In each foot of a toy robot an open box carries one side of a gear train; a lid with 2.8 mm screw holes closes it, and 200,000 are needed a year. Set the origin on the 3 mm wheel axle at the lid's plane, with x to the rear and y up: two 40/10-tooth gears of module 0.5 turn on 2 x 14 mm pins at (9.25, 7.8) and (20.65, 2.4), lying 3.8 to 11.6 and 0.2 to 8 mm deep, the pins' ends 13.3 and 11.3 deep; the 38-tooth axle gear lies 7.2 to 11.6 deep; the motor's front, with a 6.1 mm boss and a 6.2 mm pinion, stands 1.7 proud of the plane at (33, 4.6). A 3 mm pin at (49, 9) takes the reaction to 0.066 N m at the axle, a road wheel turns 14.3 deep, and the sole lies 11.7 below the axle. The lid's holes are at (-3.5, 14.7) and (49.6, 0), for 2.6 x 10 mm thread-forming screws.

Centre distances are what this part is for, so one moulding holds the near ends of both gear pins, the axle and the motor's front. It is ABS with 1.4 mm walls, 14 mm deep, which leaves 0.3 mm to the wheel.

The gear pins stand in blind sockets on posts that end 0.15 mm below each gear. The axle runs in a 3.15 mm bore.

The motor can't be located by the lid alone, or its pinion would shift with every lid. A 10 mm collar rises to the motor's face, and its 6.25 mm bore takes the boss. One side is open for the gear to reach the pinion. Below the boss the bore widens to 7 mm to clear the pinion; the mould forms that part through the floor, since it couldn't be drawn out past the narrower mouth.

The stay pin is 50 mm from the axle, so it feels only 0.066 / 0.05 = 1.3 N. Two 5.4 mm bosses take the lid's screws.

CAD program (build123d, mm):

```python
"""Foot case. The wheel axle is at x = -46, y = 16 and the lid's plane at z = -9; depth runs toward -z."""

import math
from build123d import *

CASE_WALL = 1.4
DRAFT = 0.6
PLAY = 0.15
PILOT = 2.0
BOSS_D = 5.4
LEAD = 0.4  # size of a lead-in where none is given; all in this case are given as 0.3
PIN_D = 3
RUN = 0.15
WHEEL_D = 32
AXLE_Y = -46
STAY_AT = (3, 25)
MODULE = 0.5
CENTRE_PLAY = 0.08
PINION = 10
SPUR = 40
AXLE_GEAR = 38
WHEEL_FACE = 3
PINION_FACE = 4.8
GEAR_PIN = 2
GEAR_PIN_L = 14
MOTOR_BOSS = 6.1
MOTOR_BOSS_H = 1.6
FOOT_TRAIN = (40, -25, 10)  # directions from the axle to each next shaft
FOOT_CASE = [(-57.6, 4.5, 11), (-4, 4.5, 4), (7.5, 14, 4), (7.5, 31, 4), (-23, 31.5, 8), (-35, 37, 11), (-54, 33.5, 5), (-57.6, 24, 10)]
FOOT_CASE_Z, FOOT_CASE_SCREWS, FOOT_MOTOR_Z = (-23, -9), [(-49.5, 30.7), (3.6, 16)], -7.3


def tan(degrees):
    return math.tan(math.radians(degrees))


def polar(r, degrees, about=(0, 0)):
    return about[0] + r * math.cos(math.radians(degrees)), about[1] + r * math.sin(math.radians(degrees))


def rect(x0, x1, y0, y1, r=0):
    return [(x0, y0, r), (x1, y0, r), (x1, y1, r), (x0, y1, r)]


def outline(corners, z=0, inset=0):
    """A closed wire of lines and corner arcs, moved in by inset."""
    points = [Vector(c[0], c[1], z) for c in corners]
    turn = math.copysign(1, sum(p.cross(q).Z for p, q in zip(points, points[1:] + points[:1])))
    bends = []
    for before, p, after, corner in zip(points[-1:] + points, points, points[1:] + points[:1], corners):
        a, b = (p - before).normalized(), (after - p).normalized()
        p += Vector(-a.Y - b.Y, a.X + b.X) * (turn * inset / (1 + a.dot(b)))
        if len(corner) > 2 and corner[2]:
            r, half = max(corner[2] - inset * math.copysign(1, a.cross(b).Z * turn), 0.2), math.acos(a.dot(b)) / 2
            bends.append((p - a * r * math.tan(half), p + (b - a).normalized() * r * (1 / math.cos(half) - 1), p + b * r * math.tan(half)))
        else:
            bends.append((p,))
    edges = []
    for bend, following in zip(bends, bends[1:] + bends[:1]):
        edges += [Edge.make_three_point_arc(*bend)] if len(bend) > 1 else []
        edges.append(Edge.make_line(bend[-1], following[0]))
    return Wire(edges)


def prism(corners, z0, z1, draft=DRAFT, inset=0):
    """An outline at z0 that narrows toward z1; a negative draft widens it."""
    if not draft:
        return Solid.extrude(Face(outline(corners, z0, inset)), (0, 0, z1 - z0))
    return Solid.make_loft([outline(corners, z0, inset), outline(corners, z1, inset + abs(z1 - z0) * tan(draft))], ruled=True)


def peg(x, y, d, z0, z1, draft=DRAFT):
    """A round post, d across at z0, that narrows toward z1."""
    base, h = Plane((x, y, z0), x_dir=(0.8, 0.6, 0), z_dir=(0, 0, z1 - z0)), abs(z1 - z0)
    return Solid.make_cone(d / 2, d / 2 - h * tan(draft), h, base) if draft else Solid.make_cylinder(d / 2, h, base)


def lead_in(x, y, d, z, way=1, size=LEAD):
    """The chamfer at the mouth of a bore that runs from z along way."""
    return peg(x, y, d + 2 * size + 0.2, z - 0.1 * way, z + (size + 0.1) * way, 45)


def centres(wheel):
    return MODULE * (PINION + wheel) / 2 + CENTRE_PLAY


def pin_socket(at, z):
    """A gear's pin is shut in between blind sockets of a case and its lid."""
    return peg(*at, GEAR_PIN + 0.05, z - 0.03, z + GEAR_PIN_L + 0.03, 0)


def pin_mouth(at, z, way=1):
    return lead_in(*at, GEAR_PIN + 0.05, z, way, 0.3)


AXLE = (AXLE_Y, WHEEL_D / 2)
FOOT_SLOW = polar(centres(AXLE_GEAR), FOOT_TRAIN[0], AXLE)
FOOT_FAST = polar(centres(SPUR), FOOT_TRAIN[1], FOOT_SLOW)
FOOT_MOTOR = polar(centres(SPUR) - CENTRE_PLAY, FOOT_TRAIN[2], FOOT_FAST)
FOOT_FAST_Z, FOOT_SLOW_Z, AXLE_GEAR_Z = -9.2, -12.8, -20.6  # the faces of the wheels
FOOT_PINS = (FOOT_SLOW, FOOT_CASE_Z[0] + 0.7), (FOOT_FAST, FOOT_CASE_Z[0] + 2.7)


def foot_case_skin(t):
    floor, rim = FOOT_CASE_Z
    return prism(FOOT_CASE, rim + bool(t), floor + t, inset=t)


def pinion_room():
    return peg(*FOOT_MOTOR, 7, FOOT_MOTOR_Z - MOTOR_BOSS_H - 0.1, FOOT_CASE_Z[0] - 1, -DRAFT)


def motor_collar():
    """A post, open toward the gear, whose bore pilots the motor's boss and whose end stops its front."""
    face, floor, bore = FOOT_MOTOR_Z - 0.05, FOOT_CASE_Z[0] + 0.5, MOTOR_BOSS + 0.15
    collar = peg(0, 0, 10, face, floor, -DRAFT).cut(peg(0, 0, bore, face, floor, 0), lead_in(0, 0, bore, face, -1, 0.3), prism(rect(-9, -1.85, -9, 9), face + 1, floor - 1))
    return collar.moved(Pos(*FOOT_MOTOR) * Rot(0, 0, FOOT_TRAIN[2]))


floor, rim = FOOT_CASE_Z[0] + 0.5, FOOT_CASE_Z[1]
under = WHEEL_FACE + PINION_FACE + PLAY
with BuildPart() as case:
    add(foot_case_skin(0))
    add(foot_case_skin(CASE_WALL), mode=Mode.SUBTRACT)
    add([peg(*FOOT_FAST, 4, FOOT_FAST_Z - under, floor, -DRAFT), peg(*FOOT_SLOW, 4, FOOT_SLOW_Z - under, floor, 0), peg(*AXLE, 6.5, AXLE_GEAR_Z - PLAY, floor, 0)])
    add([motor_collar(), *(peg(*at, BOSS_D, rim, floor, -DRAFT) for at in FOOT_CASE_SCREWS)])
    add([*(pin_socket(*pin) for pin in FOOT_PINS), *(peg(*at, PILOT + 0.06, rim, floor + 1) for at in FOOT_CASE_SCREWS),
         peg(*AXLE, PIN_D + RUN, floor - 1, rim, 0), peg(*STAY_AT, PIN_D + 0.05, floor - 1, rim, 0), pinion_room()], mode=Mode.SUBTRACT)
    add([pin_mouth(FOOT_FAST, FOOT_FAST_Z - under, -1), pin_mouth(FOOT_SLOW, FOOT_SLOW_Z - under, -1), lead_in(*AXLE, PIN_D + RUN, AXLE_GEAR_Z - PLAY, -1, 0.3)], mode=Mode.SUBTRACT)

result = case.part
```
